- Stiffens the foot of a 2 kg walking robot. It spreads the ankle bracket's load over a thin plastic sole.
- Datum: on the foot's centre line, 61 behind the toe's tip, on top of the sole's ribs; x sideways, y toward the heel, z up, in mm.
- Ankle bracket, resting on top: 24 wide, from y = -27 to 46.5, with 1.6 pilot holes at (±6, -17) and (±6, 32). Screws come up from under the sole.
- Foot cover: leaves x ±26, y -57 to 51 and 5 of height. Its own screw posts, 4.2 across, stand at (±19.5, -50) and (±19.5, 46).
- Load: the whole robot on one foot, 20 N, which can move right out to the toe.
- Two per robot, 4,000 a year. The same part should fit left and right.

The worst case is the weight at the toe. The toe's tip is at y = -61, 34 mm beyond the bracket's front, so 20 N there bends the foot with 680 N mm. If the plate's flat floor of 44 x 1.7 mm took it all, it would see 6 x 680 / (44 x 1.7²) = 32 MPa, which glass-filled nylon carries. A rim 1.2 mm wide and 3 mm high in all adds stiffness for little mass.

The plate is 44 x 90 mm and moulded as a shallow tray. Its corners are cut off by 8 mm; square ones would run into the cover's posts at the heel. At the heel the rim is left out over 25 mm, because the 24 mm wide bracket reaches past the plate's end there and has to lie flat on the floor.

Four 2.3 mm holes let the screws clamp sole, plate and bracket together. Two 8 mm holes lie on the centre line. Left and right halves mirror each other, so one shape fits both feet.

The part in OpenSCAD (millimetres):

```openscad
// Foot plate.

$fn = 96;

CLEAR = 2.3;
RIB = 1.2;
WIRE_HOLE = 8;
FOOT_SCREWS = [for (x = [-6, 6], y = [-17, 32]) [x, y]];
FOOT_PLATE = 1.7;
FOOT_PLATE_SIZE = [22, -45, 45, 8];

half = FOOT_PLATE_SIZE[0];
toe = FOOT_PLATE_SIZE[1];
heel = FOOT_PLATE_SIZE[2];
cut = FOOT_PLATE_SIZE[3];
corner = 2;
height = 3;
eps = 0.01;

// The rounded outline of the plate, moved inward by inset.
module rim(inset = 0) {
    offset(r = corner - inset)
        offset(delta = -corner)
            polygon([
                [half - cut, toe], [half, toe + cut],
                [half, heel - cut], [half - cut, heel],
                [cut - half, heel], [-half, heel - cut],
                [-half, toe + cut], [cut - half, toe]
            ]);
}

difference() {
    linear_extrude(height) rim();

    // Recess inside the rim, open at the heel
    translate([0, 0, FOOT_PLATE])
        linear_extrude(4 - FOOT_PLATE) {
            rim(RIB);
            translate([-12.5, heel - 5]) square([25, 6]);
        }

    // Screw and wire holes
    translate([0, 0, -eps])
        linear_extrude(FOOT_PLATE + 2 * eps) {
            for (p = FOOT_SCREWS)
                translate(p) circle(d = CLEAR);
            for (y = [3, 15])
                translate([0, y]) circle(d = WIRE_HOLE);
        }
}
```
